Where the cable leaves a mains connector, it needs an anchor that also spares it from sharp bends. 200,000 a year.

Datum: the connector's front face, x = 0, on the cable's axis.

- Cable: PVC jacket, 8.2 mm thick, beginning at x = 52. Ahead of it the three 2.8 mm PVC cores spread into a flat row, 4 mm apart, from x = 46 forward to 43.
- Body: two rigid PC-ABS halves that close round the anchor. Their chamber runs from x = 47.9 to 51.5 and is 18.4 x 17 mm. The opening ahead is 13.3 x 7.1 mm; the exit behind, which ends at x = 53, is 14.6 x 14.2 mm.

The anchor must pass a 100 N pull from the jacket to the body, and neither pull nor bending may reach the crimps ahead. The cable must be free to turn by x = 87. Dry room, 45 °C, V0.

Soft PVC moulded straight on the cable fuses with jacket and cores, so there is no clamp to fit. It must be a V0 grade whose plasticiser doesn't migrate into PC-ABS, or the body may crack where the flange bears on it. It covers 26 mm of jacket, and 100 N over π x 8.2 x 26 mm² is only 0.15 MPa.

A flange, 17.6 x 16.4 mm and 3.3 mm thick, fills the body's chamber. It bears on about 85 mm² round the exit, at some 1.2 MPa. Ahead of it a neck of 13.2 x 7 mm grips the cores in their row, so they can't slide away from the crimps or toward them when the cable is pulled or bent.

The tail tapers from 14 to 10.6 mm and ends at x = 78. Five grooves, 2.2 mm wide and 0.5 to 1 mm deep, run round it from left and right in turn, each to just past the middle. They make the tail softer than a plain cone, so a bend spreads along it. The grooves and the row of cores suit one parting plane, and the mould opens without side cores.

CAD program (CadQuery, mm):

```python
"""Boot. It is the cord's anchor: its neck and flange fuse with the three cores, its tail with the jacket."""

import math
import cadquery as cq

DRAFT, LEAN, PLAY = 0.5, 1, 0.1
POLE_Y, POLE_Z = 7, 2  # line and neutral 14 apart, earth 4 off
POLES = {"line": (-POLE_Y, -POLE_Z), "neutral": (POLE_Y, -POLE_Z), "earth": (0, POLE_Z)}
CABLE_D = 8.2
CORE_D = 2.8
LAY_R = 1.8
CORE_PITCH = 4
SHELL_END = 53
SHELL_WALL = 1.5
BOOT_ROOT, BOOT_END, BOOT_D, BOOT_TIP_D = SHELL_END - SHELL_WALL - 2 * PLAY, 78, 14, 10.6
FLEX_X, FLEX_PITCH, FLEX_COUNT, FLEX_W, FLEX_PAST, FLEX_D, FLEX_TIP_D = 57.3, 4.2, 5, 2.2, 0.6, 11.4, 9.9
BOOT_X, ANCHOR_W, ANCHOR_H, ANCHOR_R, CONNECTOR_JACKET_X = 48, 17.6, 16.4, 1.5, 52
NECK_X, NECK_W, NECK_H, ROW_END = 43, 13.2, 7, 46


def rounded_block(x0, x1, w, h, r):
    """A block about the axis that narrows up and down from z = 0."""
    return (
        cq.Workplane("XY")
        .moveTo((x0 + x1) / 2, 0)
        .rect(x1 - x0, w)
        .extrude(h / 2, taper=DRAFT)
        .faces(">Z")
        .edges("|X")
        .fillet(r)
        .mirror("XY", union=True)
    )


def rod(x0, x1, d, y=0, z=0, end_d=None):
    if end_d:
        return cq.Workplane(obj=cq.Solid.makeCone(d / 2, end_d / 2, x1 - x0, cq.Vector(x0, y, z), cq.Vector(1, 0, 0)))
    return cq.Workplane("YZ", origin=(x0, y, z)).circle(d / 2).extrude(x1 - x0)


def seat(pole):
    """Where a core lies in the jacket, in the connector's axes."""
    angle = math.radians({"earth": 90, "line": 210, "neutral": 330}[pole])
    return LAY_R * math.cos(angle), LAY_R * math.sin(angle)


def fan_out(x0, start, x1, end):
    """A core's S-bend from one place across the axis at x0 to another at x1."""
    middle = (x0 + x1) / 2
    return cq.Workplane("XY").bezier([(x0, *start), (middle, *start), (middle, *end), (x1, *end)])


def boot_wiring():
    """Jacket and cores, as they lie in the boot's mould."""
    wiring = rod(CONNECTOR_JACKET_X, BOOT_END, CABLE_D)
    for pole in POLES:
        y = POLES[pole][0] * CORE_PITCH / POLE_Y
        path = fan_out(ROW_END, (y, 0), CONNECTOR_JACKET_X + 1, seat(pole))
        bend = cq.Workplane("YZ", origin=(ROW_END, y, 0)).circle(CORE_D / 2).sweep(path)
        wiring = wiring.union(rod(NECK_X, ROW_END, CORE_D, y)).union(bend)
    return wiring


# from the left and the right in turn
grooves = (
    cq.Workplane("XY")
    .pushPoints([(FLEX_X + k * FLEX_PITCH, (FLEX_PAST - BOOT_D / 2) * (-1) ** k) for k in range(FLEX_COUNT)])
    .slot2D(BOOT_D, FLEX_W, 90)
    .extrude(BOOT_D / 2, taper=-LEAN)
    .mirror("XY", union=True)
    .cut(rod(BOOT_ROOT, BOOT_END, FLEX_D, end_d=FLEX_TIP_D))
)

boot = (
    rounded_block(BOOT_X, BOOT_ROOT, ANCHOR_W, ANCHOR_H, ANCHOR_R)
    .union(rounded_block(NECK_X, BOOT_X + 1, NECK_W, NECK_H, ANCHOR_R))
    .union(rod(BOOT_ROOT - 1, BOOT_END, BOOT_D, end_d=BOOT_TIP_D))
    .cut(grooves)
    .cut(boot_wiring())
)

result = boot
```
